A ball valve's stem turns the ball from outside. The same stem serves a hand lever and an actuator. Heights are from the ball's centre.

- Ball: 38 mm, with a slot 6.2 mm wide whose floor is at 14.2 mm. When shut, the ball must be free to slide a little along the pipe.
- Body: a 16.6 mm recess up to 22.4 mm, then a 12.5 mm bore to 29.5 mm, then a bush of 12 mm bore from 30 to 38 mm.
- A 1 mm thrust washer, 12.3 mm bore, lies at the top of the recess.
- Above 38 mm a socket, 9.1 × 12.05 mm, takes the drive up to 50 mm. The lever's hub is held down by an M5 screw.
- Torque 10 N·m; bending 29 N·m at 38 mm. Coolant at up to 30 bar; the stem must never be blown out.
- 6,000 a year.

Blow-out decides the layout: the stem goes in from inside, and a 16 mm collar, 2 mm thick, bears on the thrust washer. At 30 bar the push is 3 × π/4 × 12.5² = 370 N.

Below the collar a 6 mm tang fits the ball's slot. It is the weakest section in torsion, about 70 MPa at 10 N·m, which 316 carries. Shut, the tang lies along the pipe, so the ball can slide onto its seat.

Two O-rings, 10 × 1.5 mm, sit in grooves 10.2 mm across and are squeezed 23% in the bore. The land round them is 12.2 mm, clear of the bore, and the 11.97 mm journal alone bears, in the bush.

The top has two flats 9 mm apart with a 0.7 mm lead-in, and an M5 thread in its end. There 29 N·m of bending gives about 230 MPa, which annealed 316, with its 200, would miss by about 15%. So the stem is made from cold-drawn 316 bar with a proof stress of at least 350 MPa, 1.5 times what the bending asks. Turned, then milled.

CAD program (FreeCAD, mm):

```python
"""Stem, of cold-drawn 316 bar, proof stress at least 350 MPa. It goes in from inside, so that its collar keeps it from blowing out."""

import FreeCAD as App
import Part
from FreeCAD import Vector

STEM_LAND_D = 12.2
STEM_LAND_END = 29.3
STEM_D = 11.97
STEM_TIP, STEM_TOP, TANG_W, FLATS_W, FLATS_AT, FLATS_LEAD = 14.5, 50, 6, 9, 38, 0.7
COLLAR_D = 16
COLLAR_AT = 19.4
COLLAR_T = 2
STEM_GROOVE_D, STEM_GROOVE_W, STEM_GROOVES = 10.2, 2, (23.8, 26.8)
BUSH_L = 8
BUSH_TOP = 38
BUSH_AT = BUSH_TOP - BUSH_L
M5 = 5
M5_DEPTH = 13


def section(*points):
    """Half the section of a round piece, from (diameter, z) corners."""
    corners = [Vector(d / 2, 0, z) for d, z in points]
    return Part.Face(Part.makePolygon(corners + corners[:1]))


def make_ring(outside, bore, thickness):
    return Part.makeCylinder(outside / 2, thickness).cut(Part.makeCylinder(bore / 2, thickness))


def make_flats(width, start, end):
    """What is cut from a round end to leave two flats."""
    left, right = [
        Part.makeBox(COLLAR_D, 2 * COLLAR_D, end - start, Vector(x, -COLLAR_D, start))
        for x in (-width / 2 - COLLAR_D, width / 2)
    ]
    return left.fuse(right)


STEM_OUTSIDE = [(STEM_D, STEM_TOP), (STEM_D, BUSH_AT), (STEM_LAND_D, STEM_LAND_END), (STEM_LAND_D, COLLAR_AT + COLLAR_T),
                (COLLAR_D, COLLAR_AT + COLLAR_T), (COLLAR_D, STEM_TIP)]

stem = section((0, STEM_TOP), *STEM_OUTSIDE, (0, STEM_TIP)).revolve(Vector(0, 0, 0), Vector(0, 0, 1), 360)
for z in STEM_GROOVES:
    stem = stem.cut(make_ring(COLLAR_D, STEM_GROOVE_D, STEM_GROOVE_W).translated(Vector(0, 0, z)))

stem = stem.cut(make_flats(TANG_W, STEM_TIP, COLLAR_AT))
stem = stem.cut(make_flats(FLATS_W, FLATS_AT, STEM_TOP))
top_edges = [edge for edge in stem.Edges if edge.BoundBox.ZMin > STEM_TOP - 0.01]
stem = stem.makeChamfer(FLATS_LEAD, top_edges)
stem = stem.cut(Part.makeCylinder(M5 / 2, M5_DEPTH, Vector(0, 0, STEM_TOP - M5_DEPTH)))

result = stem
Part.show(result)
```
